- Left main member of a walk-behind lifter's chassis. It joins the front axle to the frame's rear part.
- Datum: front axle axis, 200 mm above the floor; x runs rearward.
- Axle boss: a 56 mm sleeve on that axis, from 145 to 205 mm left of the machine's centreline.
- Front plate at x −145. At x 705 a 150 × 50 mm hollow rail carries on, turned 45° inward.
- Deck on top, 247 mm above the floor. Floor plate beneath, at 97 mm, held by M5 screws at x 150, 400 and 680, 175 mm from the centreline.
- On the outer side: a cover's M5 screw at x 210, 116 mm above the floor, and a side leg's brackets round x 322.
- Room across: 145 to 200 mm from the centreline.
- Loads: 5.7 kN up at the axle, 12 kN down at x 557.
- Building sites, dust and splashes. 60 a year.

The rail is a beam with its greatest moment where the lift load comes down: 5.7 kN × 0.557 m = 3.2 kN·m. A 150 × 50 × 5 hollow section in S355 fills the height between floor plate and deck, and sees about 52 MPa there. It comes as stock, so the work is sawing and drilling.

The rear end is mitred at 22.5°, half the 45° knee, so that both rails meet with the same outline. The 56 mm hole goes through both side walls, which lets the axle boss be welded on each face. It sits 28 mm above mid-height and still leaves 19 mm of wall above it.

The three floor-plate threads and the cover thread are cut straight into the 5 mm wall. An M5 gets six pitches there, enough for covers, and no nuts are needed inside a closed tube.

The part in OpenSCAD (millimetres):

```openscad
/* Left rail. x runs rearward from the front axle's axis; y = z = 0 is the middle
   of the section, 175 mm left of the machine's centreline and 172 mm above the
   floor, 28 mm below that axis. -y points outward. */

$fn = 96;

RAIL_H = 150;
RAIL_W = 50;
RAIL_WALL = 5;
FLOOR_Z = 97;
RAIL_FRONT = -145;
KNEE_X = 705;
KNEE = 45;
RAIL_Z = FLOOR_Z + RAIL_H / 2;
FLOOR_SCREWS_X = [150, 400, 680];
BOSS_D = 56;
AXLE_Z = 200;
COVER_SIDE_SCREW = [210, 116];
eps = 0.01;

module rounded_rectangle(w, h, r) {
    offset(r = r)
        square([w - 2 * r, h - 2 * r], center = true);
}

// EN 10219 hollow section.
module box_section(w, h, wall) {
    difference() {
        rounded_rectangle(w, h, 2 * wall);
        rounded_rectangle(w - 2 * wall, h - 2 * wall, wall);
    }
}

// Takes off all that lies beyond the point, square to the given direction.
module cut_end(point, degrees) {
    translate(point)
        rotate([0, 0, degrees])
            translate([0, -RAIL_W, -RAIL_H / 2 - 1])
                cube([2 * RAIL_W, 2 * RAIL_W, RAIL_H + 2]);
}

difference() {
    translate([RAIL_FRONT, 0, 0])
        rotate([90, 0, 90])
            linear_extrude(height = KNEE_X - RAIL_FRONT + RAIL_W)
                box_section(RAIL_W, RAIL_H, RAIL_WALL);

    cut_end([KNEE_X, 0, 0], KNEE / 2);

    // Axle boss, through both walls
    translate([0, 0, AXLE_Z - RAIL_Z])
        rotate([90, 0, 0])
            cylinder(d = BOSS_D, h = RAIL_W + 2 * eps, center = true);

    // Cover screw, through the outer wall
    translate([COVER_SIDE_SCREW[0], -RAIL_W / 2 - eps, COVER_SIDE_SCREW[1] - RAIL_Z])
        rotate([-90, 0, 0])
            cylinder(d = 5, h = RAIL_WALL + 4 + eps);

    // Floor screws
    for (x = FLOOR_SCREWS_X)
        translate([x, 0, -RAIL_H / 2 - eps])
            cylinder(d = 5, h = RAIL_WALL + 2 * eps);
}
```
